Behind a moving carriage, two sprung rollers press a steel dust strip back onto its magnets. One rocking part carries both. Datum: its pivot axis, with x away from the carriage, y across and z up.

- Pivot: a 4 mm steel pin in two lugs that fill y 9 to 14 on each side. Retaining clips sit beyond y 19.2.
- Rollers: 10 mm diameter, 12 long, on 4 x 18 steel pins; centres at x 19.5, y ±59, z −5.85.
- Spring: 6 mm outside, at x 9.5, y 0, standing from z −5 to 2 and pushing down with 10.6 N.
- Strip: its top is at z −10.8 under the rollers, −9 at x 5 and −6.8 at x −4.
- A fixed stop above x 13 to 14.7, with its underside at z 0.7, must limit the lift to 5°.
- Nothing may reach beyond x 25.
- 600 a year, in dust, at 5 to 40 °C.

Pivot ears, two roller forks and a spring seat in one piece would need a mould with slides for the cross holes. At 600 a year I print it in PA12 powder instead, and ream the pivot and pin holes in line afterwards.

A beam of 8.8 x 6.2 mm runs across, 136 mm long, and stays over 2 mm above the rising strip. Its top front edge meets the stop. The spring sits in a 6.7 mm pocket, 4.5 deep, and gives 10.6 × 9.5 / 19.5 = 5.2 N at the pair of rollers.

The ears stand outside the lugs with 0.3 mm of play and end at y 19, inside the clips. Their 4.1 mm holes turn freely on the pin.

Each fork has 2.7 mm cheeks and a 12.6 mm gap for its roller. The cheek holes are 3.94 mm, so they grip the 4 mm pins and no clips are needed there.

The part in build123d (millimetres):

```python
"""Roller holder. Rocks on the pivot pin and carries a press roller over each magnet strip.

x counts from the carriage's centre and z from the underside of the axis's base, so the brief's datum, the pivot axis, lies at x 92.5, z 73.
"""

from build123d import *

SIDES = (-1, 1)
LEFT = (0, 1, 0)
DOWN = (0, 0, -1)
WALL_Z = 62
STRIP_T = 0.15
PRESS_X, PRESS_Y, PRESS_D, PRESS_L, PIN_D, ROLLER_PLAY = 112, 59, 10, 12, 4, 0.1
PRESS_Z = WALL_Z + STRIP_T + PRESS_D / 2
PIN_SEAT_D = 3.94  # both cheeks of a fork grip its ISO 2338 pin
PIVOT_X = 92.5
PIVOT_Z = 73
EAR_Y = (14.3, 19)
FORK_W = 18
BEAM_X, BEAM_Z = (97.5, 106.3), (66.3, 72.5)
SPRING_X = 102
SPRING_Z = 68
SPRING_D = 6


def at(point, way, x=None):
    """A place whose z axis points along way."""
    return Location(Plane(point, x_dir=x, z_dir=way))


def outline(corners, plane=Plane.XY):
    """A sketch through corners (u, v) or (u, v, radius)."""
    with BuildSketch(plane) as sketch:
        Polygon(*[c[:2] for c in corners], align=None)
        for radius in sorted({c[2] for c in corners if len(c) > 2}):
            spots = [Vector(c[:2]) for c in corners if c[2:] == (radius,)]
            fillet([v for v in sketch.vertices() if any((Vector(v) - p).length < 1e-4 for p in spots)], radius)
    return sketch.sketch


def block(x, y, z, mode=Mode.ADD):
    """A box between three pairs of limits."""
    with Locations((min(x), min(y), min(z))):
        Box(abs(x[1] - x[0]), abs(y[1] - y[0]), abs(z[1] - z[0]), align=Align.MIN, mode=mode)


def rod(points, way, d, length, mode=Mode.ADD):
    """Cylinders that start at points and run along way."""
    with Locations(*[at(p, way) for p in points]):
        Cylinder(d / 2, length, align=(Align.CENTER, Align.CENTER, Align.MIN), mode=mode)


def hole(points, way, d, depth, lead_in=0):
    rod(points, way, d, depth, Mode.SUBTRACT)
    if lead_in:
        with Locations(*[at(p, way) for p in points]):
            Cone(d / 2 + lead_in, d / 2, lead_in, align=(Align.CENTER, Align.CENTER, Align.MIN), mode=Mode.SUBTRACT)


half = PRESS_Y + FORK_W / 2
low, high = BEAM_Z
with BuildPart() as holder:
    block(BEAM_X, (-half, half), BEAM_Z)
    rib = [(BEAM_X[1], low), (PRESS_X - 2.5, low), (PRESS_X - 2.5, high - 1), (BEAM_X[1], high)]
    extrude(outline(rib, Plane.XZ), half - FORK_W, both=True)
    ear = [(BEAM_X[0], low), (BEAM_X[1] - 3, low), (BEAM_X[1] - 3, high), (PIVOT_X + 1, PIVOT_Z + 4, 3), (PIVOT_X - 4, PIVOT_Z + 4, 3.5), (PIVOT_X - 4, PIVOT_Z - 3, 3.5)]
    fork = [(BEAM_X[1] - 4, low), (PRESS_X - 2, PRESS_Z - 4, 3), (PRESS_X + 4, PRESS_Z - 4, 3.5), (PRESS_X + 4, PRESS_Z + 4, 3.5), (BEAM_X[1], high)]
    for s in SIDES:
        extrude(outline(ear, Plane.XZ.offset(-s * EAR_Y[0])), EAR_Y[1] - EAR_Y[0], dir=(0, s, 0))
        for e in SIDES:
            extrude(outline(fork, Plane.XZ.offset(-s * PRESS_Y - e * FORK_W / 2)), (FORK_W - PRESS_L) / 2 - 0.3, dir=(0, -e, 0))
        hole([(PRESS_X, s * half, PRESS_Z)], (0, -s, 0), PIN_SEAT_D, FORK_W)
    hole([(PIVOT_X, -EAR_Y[1], PIVOT_Z)], LEFT, PIN_D + ROLLER_PLAY, 2 * EAR_Y[1])
    hole([(SPRING_X, 0, high)], DOWN, SPRING_D + 0.7, high - SPRING_Z)

result = holder.part
```
